A robot's electronics box, 312 × 187 mm outside, needs a lid that lets light in on the boards and also carries the lidar. Positions count from the box's middle, heights from the upper edges of its walls. Four corner posts have M3 threads 145 mm to each side and 82.5 mm to front and rear. The lidar weighs 105 g and has a foot 55.5 mm square with four M2.5 threads on a 43 mm square; its axis stands 125.5 mm ahead, clear of a cooler whose underside hangs 12 mm above the walls. Count ten times its weight for jolts. The robot works in dry weather and sun, and one lid is made a year.

Both jobs fit in one flat pane. I cut it by laser from 4 mm cast acrylic, which is clear and stands sunlight. With its screw heads it takes about 6.4 of the 12 mm under the cooler.

A separate bracket for the lidar would add a joint. Instead the pane runs out in front as a tongue, 59.5 mm wide, which leaves 2 mm round the lidar's foot. It reaches 65 mm beyond the pane's front edge, and the lidar's axis is 35 mm out. A jolt of 10 N there gives 0.35 N m, and 350 / (59.5 × 4² / 6) = 2.2 MPa.

Acrylic cracks from sharp inner corners, so the tongue runs into the pane with 25 mm radii. The pane itself is 305.6 × 180.6 mm, set a little inside the box's outline. The M3 holes are 3.4 mm and the lidar's 2.9, loose enough that no screw wedges the sheet.

The part in FreeCAD (millimetres):

```python
"""Box top."""

import FreeCAD as App
import Part
from FreeCAD import Vector

CORNERS = ((1, 1), (-1, 1), (-1, -1), (1, -1))
CLEAR = {2.5: 2.9, 3: 3.4, 4: 4.5, 5: 5.5, 6: 6.6, 8: 9}
BOX_W = 312
BOX_D = 187
BOX_Y = -21.5
PANE = 4
POST_SKIN = 3
POST_SCREW = 11
PANE_INSET = POST_SKIN + 0.2
POST_SCREWS = [(a * (BOX_W / 2 - POST_SCREW), b * (BOX_D / 2 - POST_SCREW)) for a, b in CORNERS]
LIDAR_Y = -147
LIDAR_W = 55.5
LIDAR_HOLES = 43
TONGUE_BLEND = 25


def rounded_plate(width, depth, radius, y=0):
    plate = Part.makeBox(width, depth, PANE, Vector(-width / 2, y - depth / 2, 0))
    uprights = [e for e in plate.Edges if abs(e.CenterOfMass.z - PANE / 2) < 1e-3]
    return plate.makeFillet(radius, uprights)


def drill(shape, diameter, points):
    holes = [Part.makeCylinder(diameter / 2, PANE + 2, Vector(x, y, -1)) for x, y in points]
    return shape.cut(holes)


def shifted(at, points):
    return [(at[0] + x, at[1] + y) for x, y in points]


LIDAR_SCREWS = [(a * LIDAR_HOLES / 2, b * LIDAR_HOLES / 2) for a, b in CORNERS]

pane = rounded_plate(BOX_W - 2 * PANE_INSET, BOX_D - 2 * PANE_INSET, 5)
tongue = rounded_plate(LIDAR_W + 4, LIDAR_W + 24, 6, LIDAR_Y - BOX_Y + 10)
top = pane.fuse(tongue).removeSplitter()

# the two inner corners where the tongue leaves the pane
roots = [Vector(side * (LIDAR_W + 4) / 2, PANE_INSET - BOX_D / 2, PANE / 2) for side in (-1, 1)]
top = top.makeFillet(
    TONGUE_BLEND,
    [e for e in top.Edges if any((e.CenterOfMass - root).Length < 1e-3 for root in roots)],
)

top = drill(top, CLEAR[3], POST_SCREWS)
top = drill(top, CLEAR[2.5], shifted((0, LIDAR_Y - BOX_Y), LIDAR_SCREWS))

result = top
Part.show(result)
```
